A shelf trolley stands on a welded rectangular base, and this is the short member at either end of it. It joins two long side members, 25 mm square, whose centre lines are 493 mm apart, at right angles and flush above and below. Under each corner stands an 18 mm leg with a castor. A 1 mm sheet is welded over the base to lead drips from produce away.

The worst load comes when one castor catches on a sill while the trolley is pushed sideways: up to 180 N at the floor, 317 mm below the member's middle. The base gets washed, and hands and shins meet its corners. We weld 50 trolleys a year, so 100 of these.

The caught castor bends the member with 180 × 0.317 = 57 Nm. Square tube, 25 mm with a 1.5 mm wall, has a section modulus of about 1,005 mm³ with its rounded corners, so it sees about 57 MPa. That is low for S235 and leaves a margin for the welds.

Both ends are sawn at 45°, which makes the tube 518 mm long outside and 468 mm inside, and 493 mm on its centre line. Butted ends would be quicker to saw, but would leave open tube mouths at the corners, to be capped against wash water and sharp to the shin. A mitre closes both tubes with one weld.

The same section as the side members keeps the top flush for the sheet. It needs no holes. Powder coating follows once the frame is welded, so the seams are covered too.

CAD program (CadQuery, mm):

```python
"""Base end."""

import cadquery as cq

LEG_X = 250
TUBE = 25
TUBE_WALL = 1.5
BASE_X = LEG_X - 3.5
w = TUBE
h = TUBE
length = 2 * BASE_X

tube = cq.Workplane("XY").box(length + 2 * w, w, h).edges("|X").fillet(2)
bore = (
    cq.Workplane("XY")
    .box(length + 2 * w, w - 2 * TUBE_WALL, h - 2 * TUBE_WALL)
    .edges("|X")
    .fillet(2 - TUBE_WALL)
)
mitre = (
    cq.Workplane("XY")
    .polyline(
        [
            (-length / 2 + w, -w),
            (length / 2 - w, -w),
            (length / 2 + w, w),
            (-length / 2 - w, w),
        ]
    )
    .close()
    .extrude(h, both=True)
)

result = tube.cut(bore).intersect(mitre)
```
